This housing holds a prism and the right eyepiece of a binocular head, and swings to set eye spacing. Datum: the pivot's axis and the housing's lower end; heights run toward the eye.

- Pivot: 29.95 mm across, 49.8 mm long. A left housing shares it and takes heights 25 to 50; one basic shape for both would help.
- Prism: 17 x 17 mm section, heights 6.5 to 23.5, from inside the pivot out past 37.6 mm. A 17 mm glass cube stands on its outer end. Both go in from the side; the prism is swung slightly to align the images, then bonded.
- Eyepiece tube: 27 x 1 mm thread, 4.4 mm long, on the face at height 50, parallel to the pivot and 37.6 mm from it.
- Swing: 45 degrees, limited by a 3.4 mm slot in the pivot at height 3.3.
- A 1.5 mm cover closes the outer side.
- Folding force: about 6 N. Output: 4,000 a year.

The closed shape with an inner prism chamber suits a die casting in A380. Its outline is symmetrical about mid-height and its hinge knuckle fills only the lower half. Turned over, the same casting becomes the left housing, so one tool makes 8,000 a year. The upper half has a 37.4 mm hollow for the other knuckle.

A slide from the outer side forms the prism chamber, the opening and the 1.5 mm step for the cover. Four M2 screws hold the cover.

The hinge is bored to 30 mm and the eyepiece thread cut in the same set-up, because an error between them would tilt the image. The knuckle keeps about 3 mm of wall.

Two opposed M3 screws at height 15 push on the prism from both sides and swing it into line. A third M3 screw reaches into the pivot's slot and stops the swing.

The model, in build123d:

```python
"""Right housing."""

from collections import namedtuple
from math import cos, radians, sin, tan
from build123d import *

DRAFT = 0.6
EYE_R = 37.6
HOUSING_L = 50
PIVOT_D = 30
PRISM_W = 17
PRISM_Z = 6.5
COVER_X = 28.5
COVER_T = 1.5
STOP_Z = 3.3
STOP_RIGHT = -55
TUBE_D = 27
CUT = Mode.SUBTRACT
UP = (0, 0, 1)
DOWN = (0, 0, -1)
FRONT = (0, -1, 0)


def polar(r, angle, *z):
    return (r * cos(radians(angle)), r * sin(radians(angle)), *z)


def slope(angle):
    return tan(radians(angle))


def facing(at, way):
    return Location(Plane(at, z_dir=way))


def disc(d, z0, z1, at=(0, 0), draft=0, mode=Mode.ADD, on=Location()):
    """A round boss or hole, d across at z0 and narrowing by the draft toward z1."""
    plane, h = Plane(on * facing((*at, z0), UP if z1 > z0 else DOWN)), abs(z1 - z0)
    add(Solid.make_cone(d / 2, d / 2 - h * slope(draft), h, plane) if draft else Solid.make_cylinder(d / 2, h, plane), mode=mode)


def pad(sketch, z0, z1, draft=0, mode=Mode.ADD, on=Plane.XY):
    """A sketch extruded from z0 to z1, narrowing by the draft."""
    face = (on.offset(z0) * sketch).face()
    way = on.z_dir * (z1 - z0)
    extrude(face if face.normal_at().dot(way) > 0 else -face, way.length, taper=draft, mode=mode)


def outline(*corners):
    """A polygon; a third number rounds its corner."""
    with BuildSketch() as sketch:
        Polygon(*[c[:2] for c in corners], align=None)
        for x, y, r in (c for c in corners if len(c) == 3 and c[2]):
            fillet(sketch.vertices().sort_by_distance((x, y, 0))[0], r)
    return sketch.sketch


def slab(x0, x1, y0, y1, z0, z1, r=0, draft=0, mode=Mode.ADD, on=Plane.XY):
    pad(outline((x0, y0, r), (x1, y0, r), (x1, y1, r), (x0, y1, r)), z0, z1, draft, mode, on)


PITCH = {2: 0.4, 2.5: 0.45, 3: 0.5, 4: 0.7, 5: 0.8}
Bore = namedtuple("Bore", "kind d depth way at pitch sink")


def holes(kind, d, depth, way, *places, pitch=0, sink=0):
    """Holes to drill, ream or tap; sink is the diameter of a countersink."""
    return [Bore(kind, d, depth, tuple(way), tuple(at), pitch or (PITCH[d] if kind == "tap" else 0), sink) for at in places]


def drill(bores):
    tools = []
    for b in bores:
        r, core, deep = b.d / 2, (b.d - b.pitch) / 2, b.depth + 3 * b.pitch
        mouth = [(b.sink / 2 + 0.5, -0.5), (r, b.sink / 2 - r)] if b.sink else [(r, -0.5)]
        section = dict.fromkeys([(0, -0.5), *mouth, (r, b.depth), (core, b.depth), (core, deep), (0, deep + 0.6 * core)])
        tools.append(facing(b.at, b.way) * Solid.revolve(Face(Wire.make_polygon([(x, 0, z) for x, z in section])), 360, Axis.Z))
    if tools:
        add(tools, mode=CUT)


HOUSING_SIDES = [((24, -18.5), (50, -18)), ((50, 21.5), (11.5, 27))]


def housing_plan(inset=0):
    (a, b), (c, d) = HOUSING_SIDES
    with BuildSketch() as plan:
        with BuildLine():
            Polyline(c, d, (d[0], -11.5), a, b)
            ThreePointArc(b, (60.5, 2), c)
        make_face()
        fillet(plan.vertices().group_by(Axis.X)[-1], 5)
        if inset:
            offset(amount=-inset)
    return plan.sketch


def cover_screws(under=0):
    """Place and inward way of a cover's four screws, so far under its face."""
    for a, b in ((Vector(a), Vector(b)) for a, b in HOUSING_SIDES):
        way = (b - a).normalized().rotate(Axis.Z, 90)
        for z in (8, HOUSING_L - 8):
            yield a + (b - a) * ((COVER_X + 4.5 - a.X) / (b.X - a.X)) + way * under + Vector(0, 0, z), way


def housing_core():
    """The slide that forms the cover's seat and the prism's room."""
    with BuildPart() as core:
        slab(COVER_X, 90, -40, 40, 1.5, HOUSING_L - 1.5)
        pad(housing_plan(COVER_T), 0, HOUSING_L, mode=CUT)
        slab(-14, 18.5, 4.4, HOUSING_L - 4.4, 62, 25, 2, 1, on=Plane.YZ)
        slab(-30, 30, 4.4, HOUSING_L - 4.4, 62, 38, 0, 1, on=Plane.YZ)
        slab(11.5, 17.6, 5.2, HOUSING_L - 5.2, 26, 17.5, 1.5, 2, on=Plane.YZ)
        wide, middle = PRISM_W / 2 + 0.3, PRISM_Z + PRISM_W / 2  # unpainted; leaves a bed of cement 0.15 thick at the throat
        slab(-wide, wide, middle - wide, middle + wide, 26, 11, 0, DRAFT, on=Plane.YZ)
        for inner, outer in ((-11, -15), (11, 19.5)):  # ribs for the collimating screws
            slab(inner, outer, middle - 3.2, middle + 3.2, 17, 38, 0, 1, CUT, Plane.YZ)
    return core.part


def housing_casting():
    middle = HOUSING_L / 2
    with BuildPart() as housing:
        for end in (0, HOUSING_L):
            pad(housing_plan(), middle, end, DRAFT)
        disc(37.4, HOUSING_L, middle, draft=DRAFT, mode=CUT)  # room for the other knuckle
        slab(0, 22.3, -30, 0, HOUSING_L, middle, 2, DRAFT, CUT)
        disc(36.2, middle, 0, draft=DRAFT)
        disc(PIVOT_D - 0.5, 0, middle, draft=0.55, mode=CUT)
        add(housing_core(), mode=CUT)
    return housing.part


PRISM_HOLES = [b for s in (-1, 1) for b in holes("tap", 3, 6.8, (0, -s, 0), (33.5, s * 17, PRISM_Z + PRISM_W / 2))]
PRISM_KEYWAY = holes("drill", 3.2, 5.5, FRONT, (33.5, 23, PRISM_Z + PRISM_W / 2))


def housing_holes(stop):
    return (holes("tap", 3, 4.2, polar(-1, stop, 0), polar(18, stop, STOP_Z)) + [b for at, way in cover_screws(COVER_T) for b in holes("tap", 2, 5.5, way, at)]
            + PRISM_KEYWAY + PRISM_HOLES)


def index_dot(eye_end):
    return holes("drill", 1.5, 0.2, DOWN if eye_end else UP, (16.5, 23, eye_end))


stop = STOP_RIGHT
eye_end = HOUSING_L
port = TUBE_D

with BuildPart() as housing:
    add(housing_casting())
    disc(PIVOT_D, 0, HOUSING_L, mode=CUT)
    disc(port, eye_end - 6, eye_end + 6, (EYE_R, 0), mode=CUT)
    drill(housing_holes(stop) + index_dot(eye_end))

result = housing.part
```
